A steering servo for model cars needs a lid that carries the upper gear bearings and mounts the servo. Sizes are in mm: x from the body's middle toward the output, z from the servo's underside.

- Body below: 40×20, joint z 23; spigot 37.74×17.74, corners clipped 5.2, to z 24.9; round it at z 23.6 a 0.6 ring seals against the lid's inner wall
- Bearing 10×2.5 at x 10, underside z 35.1, 325 N; above it a 0.8 ring seals the 5.99 shaft
- Bushes 4.02×2.2 at x −0.8 and −9.5, undersides z 34.9
- Gears: 17.24 at x 10, to z 32.4; 14.4 at x −0.8 and 4.14 at x −9.5, to z 34.85
- Stop a 2.5 pin on radius 5.8, top z 34.75, at ±95° from +x, 372 N
- M2 screws at ±17.5, ±7.5 reach z 27.2
- Grommet holes 4.5 on 49×10, open endwise, underside z 28.3
- Label 12.7×14.3×0.25; horn above z 40.3
- Mud, splashes; 20,000 a year

The widest gear sets the walls. It is 17.24 mm across in a 20 mm body, so a 17.8 mm room leaves 0.28 mm round the gear and 1.1 mm of metal.

At this volume I die-cast the lid in A380. Deck, ring, label frame and grommet holes stay as cast with 3° of draft. The gear room and all seats are milled from below in one set-up, so the bearing and bushes keep their spacing. The body's sides are milled upright to suit the bay.

The roof steps up from z 32.7 to 35.1 only over the upper gears, the bearing's way in and the stop pin's track, whose ends meet the pin at ±95°. The bearing's way in leaves 1.75 × 2.05 mm of contact: 372 / 3.59 = 104 MPa.

Above the bearing, a 7.42 mm recess squeezes the shaft ring by 11%, and the bearing closes it. The M2 screws engage 4.2 mm of thread.

The part in build123d (millimetres):

```python
"""Top case."""

import math
from collections import namedtuple
from build123d import *

BODY_L, BODY_W, BODY_CHAMFER = 40, 20, 1
EAR_SPAN, EAR_Z, EAR_T, EAR_CLIP = 54.4, 28.3, 2.5, 2
MOUNT_X, MOUNT_Y, MOUNT_D, MOUNT_SLOT = 49, 10, 4.5, 2  # standard servo bay, 49 x 10
SHOULDER_Z, FACET_CLIP = 36.2, 4
OUTPUT_X = 10
DECK_Z, DECK_W, DECK_CHAMFER = 38.4, 19, 0.5
DECK_POINT_X, DECK_CORNER_X, DECK_CORNER_R, DECK_POINT_R = -19.1, -16.2, 2, 5
FRAME_Z, FRAME_W, FRAME_END_X, FRAME_R = 38.8, 16.6, 0.3, 1.8
FRAME_POINT_X, FRAME_CORNER_X = -17.1, -14.7
WINDOW_X, WINDOW_L, WINDOW_W, WINDOW_R = -7.2, 13, 14.6, 1
LABEL_T = 0.25
RING_D, RING_FOOT_Z, RING_TOP_Z, RING_CREST_D, RING_BORE = 17, 38.7, 39.4, 14, 13.4
RING_SEGMENTS, RING_GAP, FLANK_ANGLE = 5, 1.6, 30
BOSS_D, SHAFT_HOLE_D = 11.2, 6.2
DRAFT = 3
Gear = namedtuple("Gear", "module teeth shift addendum backlash")
SECOND_PINION, THIRD_WHEEL = Gear(0.3, 11, 0.5, 0.9, 0.02), Gear(0.3, 47, -0.5, 1, 0.03)
THIRD_PINION, OUTPUT_GEAR = Gear(0.4, 12, 0.35, 0.9, 0.02), Gear(0.4, 42, -0.35, 0.9, 0.02)


def centres(pinion, wheel):
    return pinion.module * (pinion.teeth + wheel.teeth) / 2


CENTRE_X = OUTPUT_X - centres(THIRD_PINION, OUTPUT_GEAR)
SECOND_X = CENTRE_X - centres(SECOND_PINION, THIRD_WHEEL)
STOP_ANGLE = 95
EDGE_BREAK = 0.1
STOP_PIN_D = 2.5
STOP_R = 5.8
BEARING_D = 10
BEARING_B = 2.5
RING_RELIEF_D = 8.6
RING_RELIEF = 0.1
BUSH_D = 4
BUSH_DEPTH = 2
SHAFT_SEAL_D = 7.42
SHAFT_SEAL_H = 1
LEAD_IN, SMALL_LEAD_IN = 0.3, 0.2
UPPER_JOINT_Z = 23
GEAR_ROOM = (37.8, 17.8, 5.2, 3)
LOW_ROOF_Z, ROOF_Z, ROOF_POCKET_D, BEARING_WAY_D, STOP_TRACK_W = 32.7, 35.1, 15.4, 10.6, 2.7
SCREW_X = 17.5
SCREW_Y = 7.5
SCREW_D = 2
SCREW_THREAD_L = 5
SCREW_DRILL = 1.6
SCREW_DRILL_L = 6.4
EAR_TOP_Z = EAR_Z + EAR_T
SHAFT_SEAL_Z = ROOF_Z + BEARING_B + RING_RELIEF
LABEL_Z = DECK_Z - LABEL_T
FLANK_RUN = (RING_TOP_Z - RING_FOOT_Z) * math.tan(math.radians(FLANK_ANGLE))
STOP_TRACK_ANGLE = STOP_ANGLE - 2 * math.degrees(math.asin((STOP_TRACK_W - STOP_PIN_D) / 4 / STOP_R))
CORNERS = ((1, 1), (-1, 1), (-1, -1), (1, -1))
FACET_LEAN = (FACET_CLIP - BODY_CHAMFER) / (SHOULDER_Z - EAR_TOP_Z)
FACETS = [Plane((i * (BODY_L / 2 - BODY_CHAMFER), j * BODY_W / 2, EAR_TOP_Z), z_dir=(i, j, FACET_LEAN)) for i, j in CORNERS]
CASE_SCREWS = [(i * SCREW_X, j * SCREW_Y) for i, j in CORNERS]
ON_BASE = (Align.CENTER, Align.CENTER, Align.MIN)


def level(z):
    return Plane.XY.offset(z)


def polar(r, degrees):
    return r * math.cos(math.radians(degrees)), r * math.sin(math.radians(degrees))


def draft_run(height, angle=DRAFT):
    return height * math.tan(math.radians(angle))


def clipped(length, width, clip, radius=0, inset=0):
    """A rectangle with its corners clipped at 45 degrees and rounded, set in by inset all round."""
    with BuildSketch() as outline:
        Rectangle(length - 2 * inset, width - 2 * inset)
        chamfer(outline.vertices(), clip - inset * (2 - math.sqrt(2)))
        if radius > max(inset, 0):
            fillet(outline.vertices(), radius - inset)
    return outline.sketch


def pointed(point_x, corner_x, end_x, width, radius):
    """A panel that is square at end_x and shallowly pointed at point_x."""
    with BuildSketch() as outline:
        Polygon((point_x, 0), (corner_x, -width / 2), (end_x, -width / 2), (end_x, width / 2), (corner_x, width / 2), align=None)
        fillet(outline.vertices().group_by(Axis.X)[1], radius)
        fillet(outline.vertices().sort_by(Axis.X)[0], DECK_POINT_R)
    return outline.sketch


def deck_outline():
    with BuildSketch() as outline:
        add(pointed(DECK_POINT_X, DECK_CORNER_X, OUTPUT_X, DECK_W, DECK_CORNER_R))
        with Locations((OUTPUT_X, 0)):
            Circle(DECK_W / 2)
    return outline.sketch


def frame_outline():
    with BuildSketch() as outline:
        add(pointed(FRAME_POINT_X, FRAME_CORNER_X, FRAME_END_X, FRAME_W, FRAME_R))
        fillet(outline.vertices().group_by(Axis.X)[-1], FRAME_R)
    return outline.sketch


def roof_pocket():
    """The milled room under the lid for the upper gears"""
    with BuildSketch() as outline:
        with Locations(((CENTRE_X + SECOND_X) / 2, 0)):
            SlotCenterToCenter(CENTRE_X - SECOND_X, ROOF_POCKET_D)
    return outline.sketch


def stop_track():
    """The upper bearing's way in, and the stop pin's curved track round it."""
    with BuildSketch() as outline:
        with Locations((OUTPUT_X, 0)):
            Circle(BEARING_WAY_D / 2)
        with BuildLine(mode=Mode.PRIVATE) as track:
            CenterArc((OUTPUT_X, 0), STOP_R, -STOP_TRACK_ANGLE, 2 * STOP_TRACK_ANGLE)
        SlotArc(track.edge(), STOP_TRACK_W)
    return outline.sketch


def turned(*profile):
    """A solid of revolution about Z from (diameter, z) corners."""
    with BuildPart() as solid:
        with BuildSketch(Plane.XZ):
            Polygon(*((d / 2, z) for d, z in profile), align=None)
        revolve(axis=Axis.Z)
    return solid.part


def seat(d, depth, lead=LEAD_IN):
    """A flat-bottomed bore with a lead-in, from z = 0 along the sign of depth."""
    return turned((0, 0), (d + 2 * lead, 0), (d, math.copysign(lead, depth)), (d, depth), (0, depth))


def tapped(d, length, drill, depth):
    """A blind tapped hole with its drill's point, from z = 0 along the sign of depth."""
    point = math.copysign(drill / 2 * math.tan(math.radians(20)), depth)
    return turned((0, 0), (d, 0), (d, length), (drill, length), (drill, depth), (0, depth + point))


def drafted(outline, z0, z1, at=None, angle=DRAFT, radius=0):
    """A solid that narrows by its draft from z0 to z1, where its edge has the radius. It has the outline at z0, or at the height at."""
    with BuildPart() as solid:
        with BuildSketch(level(z0)):
            add(outline)
        extrude(amount=z1 - z0)
        draft(solid.faces().sort_by(Axis.Z)[1:-1], level(z0 if at is None else at), math.copysign(angle, z1 - z0))
        if radius:
            fillet(solid.faces().sort_by(Axis.Z, reverse=z1 < z0)[-1].edges(), radius)
    return solid.part


def crown():
    """The raised deck with its label frame, ring and boss."""
    with BuildPart() as deck:
        add(drafted(deck_outline(), SHOULDER_Z, DECK_Z, at=DECK_Z - DECK_CHAMFER))
        chamfer(deck.faces().sort_by(Axis.Z)[-1].edges(), DECK_CHAMFER)
        add(drafted(frame_outline(), DECK_Z, FRAME_Z))
        with BuildSketch(mode=Mode.PRIVATE) as window:
            with Locations((WINDOW_X, 0)):
                RectangleRounded(WINDOW_L, WINDOW_W, WINDOW_R)
        add(drafted(window.sketch, FRAME_Z, LABEL_Z, at=LABEL_Z), mode=Mode.SUBTRACT)
        with Locations((OUTPUT_X, 0)):  # ring and boss
            add(turned((0, DECK_Z), (RING_D + 2 * draft_run(RING_FOOT_Z - DECK_Z), DECK_Z), (RING_D, RING_FOOT_Z), (RING_CREST_D, RING_TOP_Z), (RING_BORE, RING_TOP_Z),
                       (RING_BORE - 2 * draft_run(RING_TOP_Z - RING_FOOT_Z), RING_FOOT_Z), (BOSS_D, RING_FOOT_Z), (BOSS_D - 2 * FLANK_RUN, RING_TOP_Z), (0, RING_TOP_Z)))
        for k in range(RING_SEGMENTS):  # gaps between the segments
            way = polar(1, k * 360 / RING_SEGMENTS)
            with BuildSketch(Plane((OUTPUT_X, 0, RING_FOOT_Z), x_dir=(-way[1], way[0], 0), z_dir=(*way, 0)).offset(BOSS_D / 2 + EDGE_BREAK)):
                Polygon((-RING_GAP / 2, 0), (RING_GAP / 2, 0), (RING_GAP / 2 + FLANK_RUN, RING_TOP_Z - RING_FOOT_Z), (-RING_GAP / 2 - FLANK_RUN, RING_TOP_Z - RING_FOOT_Z), align=None)
            extrude(amount=(RING_D - BOSS_D) / 2, mode=Mode.SUBTRACT)
    return deck.part


def mounting_slots(bottom=EAR_Z):
    """The four open holes in the ears."""
    with BuildSketch() as keyhole:
        Circle(MOUNT_D / 2)
        Rectangle(MOUNT_D, MOUNT_SLOT, align=(Align.MIN, Align.CENTER))
    slot = drafted(keyhole.sketch, EAR_TOP_Z, bottom, at=EAR_Z + EAR_T / 2)
    return [Location((i * MOUNT_X / 2, j * MOUNT_Y / 2, 0), (0, 0, 90 - 90 * i)) * slot for i, j in CORNERS]


with BuildPart() as case:
    with BuildSketch(level(UPPER_JOINT_Z)):
        add(clipped(BODY_L, BODY_W, BODY_CHAMFER))
    extrude(amount=SHOULDER_Z - UPPER_JOINT_Z)
    for facet in FACETS:
        split(bisect_by=facet, keep=Keep.BOTTOM)
    with BuildSketch(level(EAR_Z)):  # ears
        add(clipped(EAR_SPAN, BODY_W, EAR_CLIP))
    extrude(amount=EAR_T)
    add(mounting_slots(), mode=Mode.SUBTRACT)
    add(crown())
    with BuildSketch(level(UPPER_JOINT_Z)):  # gear room
        add(clipped(*GEAR_ROOM))
    extrude(amount=LOW_ROOF_Z - UPPER_JOINT_Z, mode=Mode.SUBTRACT)
    chamfer(case.faces().sort_by(Axis.Z)[0].inner_wires()[0].edges(), LEAD_IN)
    with BuildSketch(level(LOW_ROOF_Z)):
        add(roof_pocket())
        add(stop_track())
    extrude(amount=ROOF_Z - LOW_ROOF_Z, mode=Mode.SUBTRACT)
    with Locations((OUTPUT_X, 0, ROOF_Z)):  # bearing seat and shaft hole
        add(seat(BEARING_D, BEARING_B, SMALL_LEAD_IN), mode=Mode.SUBTRACT)
        Cylinder(RING_RELIEF_D / 2, BEARING_B + RING_RELIEF, align=ON_BASE, mode=Mode.SUBTRACT)
        Cylinder(SHAFT_HOLE_D / 2, RING_TOP_Z - ROOF_Z, align=ON_BASE, mode=Mode.SUBTRACT)
    with Locations((OUTPUT_X, 0, SHAFT_SEAL_Z)):  # seal recess
        add(seat(SHAFT_SEAL_D, SHAFT_SEAL_H, SMALL_LEAD_IN), mode=Mode.SUBTRACT)
    with Locations((CENTRE_X, 0, ROOF_Z), (SECOND_X, 0, ROOF_Z)):  # bush seats
        add(seat(BUSH_D, BUSH_DEPTH), mode=Mode.SUBTRACT)
    with Locations(*((x, y, UPPER_JOINT_Z) for x, y in CASE_SCREWS)):  # M2
        add(tapped(SCREW_D, SCREW_THREAD_L, SCREW_DRILL, SCREW_DRILL_L), mode=Mode.SUBTRACT)

result = case.part
```
